A robot column stands on a 6 mm steel deck, and its foot plate, 20 mm thick, is held by two rows of four M16 x 45 screws. Design the piece under the deck that takes one row. Measured from the middle of the row, the screws stand at ±55 and ±165 mm, and the deck's holes for them are 17.5 mm. Two 60 mm square frame tubes cross under the deck, with their facing sides at ±200 mm, and the piece may not hang below them. The arm tips the column with up to 1,000 Nm; the rows are 330 mm apart and the foot is 400 mm square. The frame is welded and powder coated. We need 240 a year.

The deck alone would give an M16 screw three turns of thread, so the thread goes into a thick bar below it. I take S235 plate, 20 mm thick, because it welds to the frame. A 45 mm screw passes 20 mm of foot and 6 mm of deck and leaves 19 mm in the pad, more than the screw's diameter.

The load is small for the screws. Tipping about the foot's far edge, 365 mm from the row, 1,000 Nm pulls with 2.7 kN, or about 0.7 kN a screw. Stiffness matters more, so the pad is 400 mm long and reaches both frame tubes, where it is welded. The moment then goes into the frame and not into the thin deck.

A width of 60 mm leaves 22 mm of metal beside each thread. The outline is laser-cut with 3 mm corners, and the four holes are tapped after welding, so that heat can't pull them out of line.

The model, in CadQuery:

```python
"""Column pad."""

import cadquery as cq

COLUMN_FOOT, COLUMN_FOOT_T = 400, 20
COLUMN_BOLTS = [(x, y) for x in (-165, 165) for y in (-165, -55, 55, 165)]
COLUMN_PAD_W = 60


def flat_plate(size, thickness, corner, *drilled, centre=(0, 0)):
    """A rectangle with round corners on z = 0; each of drilled is a diameter and its places."""
    plate = (
        cq.Workplane("XY")
        .center(*centre)
        .rect(*size)
        .extrude(thickness)
        .edges("|Z")
        .fillet(corner)
    )
    for d, places in drilled:
        holes = cq.Workplane("XY").pushPoints(places).circle(d / 2).extrude(thickness)
        plate = plate.cut(holes)
    return plate


def make_column_pad():
    return flat_plate((COLUMN_PAD_W, COLUMN_FOOT), COLUMN_FOOT_T, 3, (16, [(0, y) for x, y in COLUMN_BOLTS if x > 0]))


result = make_column_pad()
```
